Carry the light of two backplane LEDs to the front of a drive caddy, along its left rail.

Coordinates: x back from the front wall's rear face, y left of the drive's middle, z from mid height. The LEDs shine forward from behind the rail's end at x 111, at y 36.5, z 0.7 and 6.0. In front, the light must leave through two passages, 4.8 mm wide and 2.4 mm high, at y 35.3, z ±2.65, from x −4 to 0. The handle's own optics wait beyond and must not be touched.

Between them runs a channel with its side wall at y 37.7 and its floor at z −1. The floor starts only at x 9.5; ahead of it the channel is open below. The drive's side is at y 34.9. The wall is 1.1 mm thick and has 2.05 mm holes at z 3.35, x 15, 40.5, 66 and 91.5, with 1.2 mm of free depth behind.

The two lights must stay distinct. 100,000 a year.

Over 113 mm, a solid clear bar guides light by total reflection as long as air surrounds it. I therefore mould two polycarbonate bars, 2 mm in diameter, and hold them 0.2 mm off the channel's wall.

They run straight at the LEDs' heights and drop 3.35 mm near the front to reach the passages. The bends have a 5 mm radius, two and a half bar diameters, to limit the light lost there.

Four small ties join the bars, so that one moulding is handled instead of two. The ties are 2.4 mm long, which keeps the contact between the lights short. Each has a 1.8 mm peg that passes through the rail's wall and is melted to a head 3 mm across and 0.45 mm high, inside the free depth.

The mould parts along the middle of the bars. The gate sits over a tie, away from the end faces.

The part in CadQuery (millimetres):

```python
"""Light pipe. x and z are the brief's; y starts at the bars' axes, which lie at y 36.5 in the brief."""

import math

import cadquery as cq

DRAFT = 0.6
LEFT = 40
WALL_Y = 37.7
CORING = 1.2
PIPE_D, PIPE_Z, PIPE_X, PIPE_DROP, PIPE_BEND, PIPE_R = 2, (0.7, 6), (-3.8, 109.5), 3.35, (4.5, 8.5), 5
TIE_X, TIE_PITCH, TIE = 15, 25.5, (2.4, 1.8)
TIES = [TIE_X + TIE_PITCH * k for k in range(4)]
PIPE_Y = WALL_Y - PIPE_D / 2 - 0.2
PEG_Z = sum(PIPE_Z) / 2
PEG_D = 1.8
PEG_HEAD = (3, 0.45)

wall, pegs = WALL_Y - PIPE_Y, [(x, PEG_Z) for x in TIES]

# The bends: slope between them, length from corner to tangent point, and that length's parts along x and z on the slope
slope = math.atan2(PIPE_DROP, PIPE_BEND[1] - PIPE_BEND[0])
tangent = PIPE_R * math.tan(slope / 2)
dx, dz = tangent * math.cos(slope), tangent * math.sin(slope)

pipe = cq.Workplane("XY")
for z in PIPE_Z:
    path = (
        cq.Workplane("XZ")
        .moveTo(PIPE_X[0], z - PIPE_DROP)
        .lineTo(PIPE_BEND[0] - tangent, z - PIPE_DROP)
        .tangentArcPoint((tangent + dx, dz))
        .lineTo(PIPE_BEND[1] - dx, z - dz)
        .tangentArcPoint((tangent + dx, dz))
        .lineTo(PIPE_X[1], z)
    )
    pipe = pipe.union(
        cq.Workplane("YZ", origin=(PIPE_X[0], 0, z - PIPE_DROP)).circle(PIPE_D / 2).sweep(path)
    )

ties = (
    cq.Workplane("XZ", origin=(0, wall, 0))
    .pushPoints(pegs)
    .rect(TIE[0], PIPE_Z[1] - PIPE_Z[0])
    .extrude(TIE[1])
)

# Pegs, drawn as staked behind the rail's wall; they are moulded plain, 2.35 long
grip = LEFT - CORING - WALL_Y
peg_points = [(z, x) for x, z in pegs]
shanks = (
    cq.Workplane("ZX", origin=(0, wall, 0))
    .pushPoints(peg_points)
    .circle(PEG_D / 2)
    .extrude(grip, taper=DRAFT)
)
heads = (
    cq.Workplane("ZX", origin=(0, wall + grip, 0))
    .pushPoints(peg_points)
    .circle(PEG_HEAD[0] / 2)
    .extrude(PEG_HEAD[1])
)

result = pipe.union(ties).union(shanks).union(heads)
```
